This piece carries a grinding spindle beside a robot's wrist. Datum: the spindle's axis on the housing's front face; y toward the tool, x toward the robot.

- Housing: 63.8 mm square, M5 threads at x, z = ±26, and 3 mm pins at (28.5, 17) and (-28.5, -17) that stand out 5 mm.
- On that face stands a cap, 60 mm across and 10 mm high. A 40 mm ring turns inside it and ends at y 31; a spanner needs its last 6 mm.
- Robot: 63 mm flange, 6.5 mm proud of a 75 mm wrist that runs back beside the housing. Leave at least 10 mm between them. Four M6 on a 50 mm circle at 45°, 6 mm dowel at top or bottom.
- A heat plate, 60 x 3 mm, lies between flange and bracket.
- Loads: 305 N sideways at y 45, and 150 N along y, up to 62 mm off the axis.
- 300 a year, no moulds or dies.

I mill the bracket from 6061 flat bar, from both faces, and paint it.

The pad's centre lies at x = 82 mm. That leaves 82 - 37.5 - 31.9 = 12.6 mm between wrist and housing. The bracket is 25 mm thick, so the turning ring still shows 6 mm for the spanner.

Stress is low. At the first pair of robot screws, counting only 43 x 16 mm of metal, both loads together give (150 x 126 + 305 x 28) / 1,835 = 15 MPa.

The 63 mm recess, 6 mm deep, centres the robot's flange and keeps the pad's rim 0.5 mm off the wrist. The heat plate lies in a pocket in its floor. A groove round the plate, 1 mm deep, keeps the flange's edge off the aluminium.

M5 heads sink 21 mm and M6 heads 7 mm, all driven from the tool side. The cap gets a 60.3 mm recess and the ring a 42 mm hole.

The part in build123d (millimetres):

```python
"""Bracket."""

from math import cos, radians, sin
from build123d import *

REAR, FRONT = (0, -1, 0), (0, 1, 0)
EDGE = 0.3  # broken edges
LEAD = 0.5  # the pin holes are so much deeper than the pins stand out
CLEARANCE = {2: 2.2, 3: 3.4, 4: 4.5, 5: 5.5, 6: 6.6}
COUNTERBORE = {3: 6, 5: 9, 6: 11}
REAM_STOCK, REAM_ROOM = 0.2, 1  # a dowel's drill is so much thinner and deeper
BODY = 63.8
HALF = BODY / 2
BRACKET_L = 25
BOND_LINE = 0.05
SLIP = 0.04  # the pin holes are half of this wider than the pins
RING_D = 40
CAP_D = 60
CAP_FLANGE_L = 10
PAD_X, PAD_D, PAD_RECESS_D, PAD_RECESS = 82, 75, 63, 6
ROBOT_PCD, ROBOT_SCREW, ROBOT_DOWEL_D, ROBOT_DOWEL_DEPTH = 50, 6, 6, 8
ROBOT_SCREW_ANGLES, ROBOT_DOWEL_ANGLES = (45, 135, 225, 315), (90, 270)
BRACKET_CORNER_R, BRACKET_EDGE = 2, 0.4
BRACKET_BLEND_R = 5  # where arm and pad meet
ROBOT_SCREW_SINK = 7
BRACKET_SCREW = 5
BRACKET_SCREW_PITCH = 52
BRACKET_SCREW_SINK = 21
BRACKET_PIN_D, BRACKET_PIN_L, BRACKET_PIN_X, BRACKET_PIN_Z = 3, 10, 28.5, 17
CAP_RECESS_D, CAP_RECESS, NOSE_HOLE_D = CAP_D + 0.3, CAP_FLANGE_L + 0.3, RING_D + 2
BARRIER_D = 60
BARRIER_T = 3
PAD_GROOVE_DEPTH = 1
BARRIER_SEAT_D = BARRIER_D + 2 * BOND_LINE


def polar(radius, angle, y=0):
    return (radius * cos(radians(angle)), y, radius * sin(radians(angle)))


def square(pitch, y):
    return [(i * pitch / 2, y, k * pitch / 2) for i, k in ((1, 1), (-1, 1), (-1, -1), (1, -1))]


def bracket_screws(y):
    return square(BRACKET_SCREW_PITCH, y)


def bracket_pins(y):
    return [(s * BRACKET_PIN_X, y, s * BRACKET_PIN_Z) for s in (1, -1)]


def barrier_holes(angles, y):
    return [polar(ROBOT_PCD / 2, angle, y) for angle in angles]


def on_pad(angles, y):
    return [(PAD_X + x, y, z) for x, _, z in barrier_holes(angles, y)]


def robot_screws(y):
    return on_pad(ROBOT_SCREW_ANGLES, y)


def robot_dowels(y):
    return on_pad(ROBOT_DOWEL_ANGLES, y)


def across(y):
    """The plane square to the spindle at y, seen from the rear."""
    return Plane.XZ.offset(-y)


def facing(way, points):
    return [Plane(origin=point, z_dir=way).location for point in points]


def bracket_outline():
    with BuildSketch(across(0)) as outline:
        with Locations((-HALF, 0)):
            Rectangle(HALF + PAD_X, BODY, align=(Align.MIN, Align.CENTER))
        with Locations((PAD_X, 0)):
            Circle(PAD_D / 2)
        fillet(outline.vertices().group_by(Axis.X)[1], BRACKET_BLEND_R)
        fillet(outline.vertices().group_by(Axis.X)[0], BRACKET_CORNER_R)
    return outline.sketch


def end_edges(builder):
    ends = builder.faces().sort_by(Axis.Y)
    return ends[0].edges() + ends[-1].edges()


def seat(d, depth, lead=EDGE):
    Hole(d / 2, depth)
    Cone(d / 2, d / 2 + lead, lead, align=(Align.CENTER, Align.CENTER, Align.MAX), mode=Mode.SUBTRACT)


def reamed_hole(d, depth):
    seat(d, depth)
    Hole((d - REAM_STOCK) / 2, depth + REAM_ROOM)


with BuildPart() as bracket:
    extrude(bracket_outline(), BRACKET_L, dir=FRONT)
    chamfer(end_edges(bracket), BRACKET_EDGE)
    with Locations(facing(REAR, [(PAD_X, 0, 0)])):
        seat(PAD_RECESS_D, PAD_RECESS + PAD_GROOVE_DEPTH, BRACKET_EDGE)
        Hole(BARRIER_SEAT_D / 2, PAD_RECESS + BARRIER_T)
    with Locations(facing(REAR, robot_dowels(PAD_RECESS + BARRIER_T))):
        reamed_hole(ROBOT_DOWEL_D, ROBOT_DOWEL_DEPTH)
    with Locations(facing(FRONT, robot_screws(BRACKET_L))):
        CounterBoreHole(CLEARANCE[ROBOT_SCREW] / 2, COUNTERBORE[ROBOT_SCREW] / 2, ROBOT_SCREW_SINK)
    with Locations(facing(REAR, [(0, 0, 0)])):
        seat(CAP_RECESS_D, CAP_RECESS)
    with Locations(facing(FRONT, [(0, BRACKET_L, 0)])):
        seat(NOSE_HOLE_D, BRACKET_L, BRACKET_EDGE)
    with Locations(facing(FRONT, bracket_screws(BRACKET_L))):
        CounterBoreHole(CLEARANCE[BRACKET_SCREW] / 2, COUNTERBORE[BRACKET_SCREW] / 2, BRACKET_SCREW_SINK)
    with Locations(facing(REAR, bracket_pins(0))):
        reamed_hole(BRACKET_PIN_D + SLIP / 2, BRACKET_PIN_L / 2 + LEAD)

result = bracket.part
```
